Two clamps, 43 mm apart, hold the 18 mm beech rod of a robot's foam sword on a 63 mm round base, and each consists of two of these pieces, one below the rod and one above, which makes 320 a year. The rod's axis lies 11 mm above the base, each clamp is centred 21.5 mm from the base's middle along the rod and must not overhang the base's edge, and M4 screws pass down through both pieces 13 mm to each side of the rod. A 20 N push at the blade's tip, 586 mm from the middle, lifts the rod against the nearer clamp with 283 N.

The two pieces share an outline but not a height, since the lower one's shape is strong enough only below. Both are 12 × 35 mm flat bar in 6061-T6, with a half-round seat of 9 mm radius.

The lower piece is 10.6 mm high instead of 11, and the upper one 13.6 mm instead of 14. Together they leave a gap of 0.8 mm, so the screws grip the rod before the halves meet.

The weak place is the crown, where the seat leaves 2 mm in the lower piece. Above the rod that would be too little. With the lift spread over the rod's width, the bending there is 283 / 2 × (13 − 4.5) = 1,200 N mm. On 12 × 2² / 6 = 8 mm³ that makes 150 MPa, against a yield of about 275 MPa. But the screws' own pull goes through the crown too, since the halves don't meet, and 275 × 8 / 8.5 = 260 N a screw would bend it for good. An M4 screw reaches that at about 0.2 N m, a light turn of the key.

So the upper piece has a crown of 5 mm, which makes it 13.6 mm high, cut as a longer slice of the same bar. With the screws at 0.5 N m, or 625 N each, and the whole lift added, that crown sees (625 + 283 / 2) × 8.5 / 50 = 130 MPa. The screws get no more than that 0.5 N m. At M4 × 30 they reach 5 mm into the base. The lower piece lies on the base, and 2 mm is enough there. Its crown spans a 10.5 mm recess there, for one of the base's own screws. The rod presses on it with up to (2 × 625 + 283) / (12 × 18) = 7.1 MPa, which makes at most 7.1 × 10.5² / 8 / (2² / 6) = 147 MPa, so it holds. There are two shapes, 160 a year of each. The program draws the upper one, and with CROWN set to 2 it draws the lower.

The corners have a radius of 3 mm. That keeps them 31.47 mm from the base's middle, just inside its 31.5 mm edge; square corners would stick out by 1 mm. The screws have 0.25 mm of play to each side in their holes, more than that margin, so each clamp is pushed toward the base's middle while they are tightened. Outline and holes are milled first, then the height, then the seat.

CAD program (build123d, mm):

```python
"""Clamp half, the upper one."""

from build123d import *

CLEAR = {2: 2.3, 2.5: 2.8, 3: 3.4, 4: 4.5, 5: 5.5, 6: 6.6, 8: 9}
ROD_D = 18
CLAMP = (12, 35)
CLAMP_CORNER = 3
CLAMP_SCREW_Y = 13
CLAMP_GAP = 0.4
CROWN = 5  # the screws' pull and the lift both bend it; the lower piece lies on the base and has 2

height = ROD_D / 2 + CROWN
with BuildPart() as clamp:
    with BuildSketch():
        RectangleRounded(*CLAMP, CLAMP_CORNER)
        with Locations((0, CLAMP_SCREW_Y), (0, -CLAMP_SCREW_Y)):
            Circle(CLEAR[4] / 2, mode=Mode.SUBTRACT)
    extrude(amount=height - CLAMP_GAP)
    with Locations((0, 0, height)):
        Cylinder(ROD_D / 2, CLAMP[0], rotation=(0, 90, 0), mode=Mode.SUBTRACT)

result = clamp.part
```
